- The snout of a toy puppy: it frames a nose that works as a push button, and lets sound in to a microphone.
- Datum: the head's underside on its seam; x left, y up, z forward.
- Face: a recess 1.25 mm deep, about 38 mm wide, from y = 3 to 28. At (±10.3, 18) it has 4.5 mm sockets with floors at z = 21.8. Thread-forming 2 mm screws come through them from behind and reach z = 27.5.
- Visor: covers the eyes and lies in the same recess, which runs on upward. From about y = 20 up, its edge follows the muzzle's with a gap of 0.1 mm.
- Nose: about 12 x 8 mm, centred at y = 21.4; slides 1 mm rearward. Two tabs at its back reach x = ±8. At rest their front faces lie at z = 26.8, pushed forward with about 2 N.
- Microphone: in a soft 8 mm sleeve at (0, 9), whose front face lies at z = 21.9.
- Differently coloured from the face. 200,000 a year.

Its own colour makes it a separate ABS moulding, a hollow snout with 1.5 mm walls. The edge sinks into the recess, which hides the joint.

Two 4.2 mm bosses enter the face's sockets and locate the part. The screws bite 5.7 mm into them from behind, so none shows.

The nose runs through an opening with about 0.25 mm of gap all round. A collar behind the opening ends at z = 26.8, where the nose's tabs rest against it. The muzzle carries only the spring's 2 N there.

A duct 7.6 mm across reaches back to z = 21.6, which is 0.3 mm into the soft sleeve. It seals the path from a 1.5 mm hole in the chin, so the microphone hears the child and less of the inside of the head. The mouth is a groove 0.6 mm wide and 0.35 mm deep. Bosses, duct and collar all draw rearward with the core.

The part in FreeCAD (millimetres):

```python
"""Muzzle."""

import math
import FreeCAD as App
import Part
from FreeCAD import Vector

RIB = 1.2
DRAFT = 1
SOFT_GRIP = 0.3
SCREW_LENGTH = 8
PILOT_D = 1.7
PILOT_DRAFT = 0.6
BOSS_D = 4.2
HEAD = dict(size=(28.6, 0, 52.2, 16), full=(2.6, 2.3), back=(20, 2.15, 7), front=(26, 2.55, -4))
RECESS = 1.25
FACE_APEX = (0, 21, -2)  # the edges of visor and muzzle point to it
MUZZLE = dict(size=(20.1, 2.8, 29.5, 12.9), full=(2.3, 2), back=(6, 2, 3.3), front=(17, 2.8, 3.3))
MUZZLE_EDGE = [(0, 28), (6.4, 27.3), (12, 24.6), (16.2, 20.1), (19, 14.6), (18.2, 9.9), (14.6, 6.1), (8, 3.8), (0, 3.2)]
MUZZLE_Z, MUZZLE_HALF = 15.1, 19.1  # a small flat at each side takes the gate
MUZZLE_WALL, MUZZLE_RIM, MUZZLE_BOSS_Z, MUZZLE_SCREWS = 1.5, 2, 21.8, [(10.3, 18), (-10.3, 18)]
MOUTH = [(0, 10.9), (2.8, 9.7), (7, 9.3), (12.5, 10.3), (16, 12.1), (17.7, 14)]
MOUTH_WIDTH, MOUTH_DEPTH, MIC_HOLE_Y, MIC_HOLE_D = 0.6, 0.35, 6.9, 1.5
NOSE_EDGE = [(0, 25.6), (3.8, 25.1), (6.3, 23.2), (6, 20.7), (3.5, 18.3), (0, 17.3)]
NOSE_BACK = 25.8
NOSE_TAB = 1
NOSE_BOARD_Z = 19.5
MIC_Y = 9
MIC_Z = 18
MIC_HEIGHT = 2.7
SLEEVE_D = 8
SLEEVE_LIP = 1.2
FAR = 70
TAPER = math.tan(math.radians(DRAFT))


def squircle(turn, fullness):
    """The point of a unit superellipse that lies in the direction turn."""
    c, s = math.cos(math.radians(turn)), math.sin(math.radians(turn))
    reach = (abs(c) ** fullness + abs(s) ** fullness) ** (-1 / fullness)
    return reach * c, reach * s


def loop(points):
    """A closed curve through the points, evenly parametrized."""
    curve = Part.BSplineCurve()
    curve.interpolate(Points=points, PeriodicFlag=True, Parameters=[float(i) for i in range(len(points) + 1)])
    return curve


def loft(wires, ruled=False):
    return Part.makeLoft(wires, True, ruled, False, 8)


def egg_sections(form, base, wall=0):
    """25 sections from tip to tip, of 24 points each; the 13th is the largest."""
    half, bottom, top, mid = form["size"]
    sections = []
    for k in range(25):
        depth, fullness, lift = form["front" if k >= 12 else "back"]
        along, size = squircle(174 - 7 * k, fullness)
        z = along * (depth - wall)
        points = []
        for turn in range(90, 450, 15):  # the seam runs along the top
            x, y = squircle(turn, form["full"][0 < turn % 360 < 180])
            y *= (top - mid if y > 0 else mid - bottom) - wall
            points.append(Vector(size * x * (half - wall), mid + size * y + (1 - size) * lift, base + z))
        sections.append(points)
    return sections


def egg(form, base, wall=0):
    return loft([Part.Wire([loop(points).toShape()]) for points in egg_sections(form, base, wall)])


def head_form(wall=0):
    return egg(HEAD, 0, wall)


def muzzle_form(wall=0):
    return egg(MUZZLE, MUZZLE_Z, wall)


def closed_spline(half):
    """A symmetric line through its right half."""
    curve = Part.BSplineCurve()
    points = half[::-1] + [(-x, *rest) for x, *rest in half[1:-1]]
    curve.interpolate(Points=[Vector(*p) for p in points], PeriodicFlag=True)
    return curve


def stations(half):
    """Points and tangents round that line, from its side on."""
    line, count = closed_spline(half), 4 * len(half)
    length = line.length()
    places = []
    for k in range(count):
        point, tangent = line.getD1(line.parameterAtDistance(length * k / count, line.FirstParameter))
        places.append((point, tangent.normalize()))
    return places[count // 4:] + places[:count // 4]


def outline(half, grow, z):
    points = [point + tangent.cross(Vector(0, 0, grow)) + Vector(0, 0, z) for point, tangent in stations(half)]
    return Part.Wire([loop(points).toShape()])


def face_height(head, x, y):
    inside = head.common(Part.makeLine(Vector(x, y, 0), Vector(x, y, FAR)))
    return max(vertex.Z for vertex in inside.Vertexes)


def inset(half):
    """A plug that has this outline on the face and narrows into the head, so that its sides stand about square to the skin."""
    apex = Vector(*FACE_APEX)
    head = head_form()
    rays = [point - apex for point, _ in stations([(x, y, face_height(head, x, y)) for x, y in half])]
    rims = []
    for z in (6, 35):
        rim = loop([apex + ray * ((z - apex.z) / ray.z) for ray in rays])
        length = rim.length()
        cuts = [rim.FirstParameter]
        cuts += [rim.parameterAtDistance(length * k / len(half), rim.FirstParameter) for k in range(1, len(half))]
        cuts.append(rim.LastParameter)
        rims.append(Part.Wire([rim.toShape(a, b) for a, b in zip(cuts, cuts[1:])]))
    return loft(rims, ruled=True)


def drafted(half, grow, z0, z1):
    """A plug with that outline at z1, which widens toward z0."""
    return loft([outline(half, grow + TAPER * abs(z1 - z0), z0), outline(half, grow, z1)], ruled=True)


def pin(x, y, d, z0, z1):
    return Part.makeCylinder(d / 2, z1 - z0, Vector(x, y, z0))


def post(x, y, d, z0, z1):
    height = abs(z1 - z0)
    return Part.makeCone(d / 2 + TAPER * height, d / 2, height, Vector(x, y, z0), Vector(0, 0, z1 - z0))


def pilot(x, y, mouth, end):
    """The hole in which a screw forms its thread."""
    depth = abs(end - mouth)
    tip = PILOT_D / 2 - depth * math.tan(math.radians(PILOT_DRAFT))
    return Part.makeCone(PILOT_D / 2, tip, depth, Vector(x, y, mouth), Vector(0, 0, end - mouth))


room = muzzle_form(MUZZLE_WALL)
room = room.common(drafted(MUZZLE_EDGE, -MUZZLE_RIM - 0.2, MUZZLE_Z + 1, 35))
room = room.cut(drafted(NOSE_EDGE, RIB + 0.2, 36, NOSE_BACK + NOSE_TAB))  # the guide of the nose

lips = []
for s in (1, -1):
    lip = Part.BSplineCurve()
    lip.interpolate([Vector(x, y + s * MOUTH_WIDTH / 2, 20) for x, y in MOUTH])
    lips.append(lip)
upper, lower = lips
right = [upper.toShape(), Part.makeLine(upper.EndPoint, lower.EndPoint), lower.toShape()]
left = [edge.mirror(Vector(0, 0, 0), Vector(1, 0, 0)) for edge in reversed(right)]
mouth = Part.Face(Part.Wire(right + left)).extrude(Vector(0, 0, 20))
mouth = mouth.cut(muzzle_form(MOUTH_DEPTH))

muzzle = muzzle_form()
gate_flats = Part.makeBox(2 * MUZZLE_HALF, 2 * FAR, 2 * FAR, Vector(-MUZZLE_HALF, -FAR, -FAR))
muzzle = muzzle.common(inset(MUZZLE_EDGE).common(gate_flats))
muzzle = muzzle.cut(head_form(RECESS - 0.05))
muzzle = muzzle.cut(room)

# Screw bosses, and the duct that presses on the microphone's sleeve
duct_end = MIC_Z + MIC_HEIGHT + SLEEVE_LIP - SOFT_GRIP
duct = post(0, MIC_Y, SLEEVE_D - 0.4, 34, duct_end).cut(post(0, MIC_Y, SLEEVE_D - 2.6, 20, 35))
standing = [post(x, y, BOSS_D, 34, MUZZLE_BOSS_Z) for x, y in MUZZLE_SCREWS] + [duct]
limit = muzzle_form(MUZZLE_WALL / 2)
for feature in standing:
    muzzle = muzzle.fuse(feature.common(limit))

muzzle = muzzle.cut(mouth)
muzzle = muzzle.cut(drafted(NOSE_EDGE, 0.05, NOSE_BACK, 35))
muzzle = muzzle.cut(pin(0, MIC_HOLE_Y, MIC_HOLE_D, 25, 35))
muzzle = muzzle.cut(pin(0, MIC_Y, SLEEVE_D + 0.6, MUZZLE_Z, duct_end))
for x, y in MUZZLE_SCREWS:
    muzzle = muzzle.cut(pilot(x, y, MUZZLE_BOSS_Z, NOSE_BOARD_Z + SCREW_LENGTH + 1))

result = muzzle
Part.show(result)
```
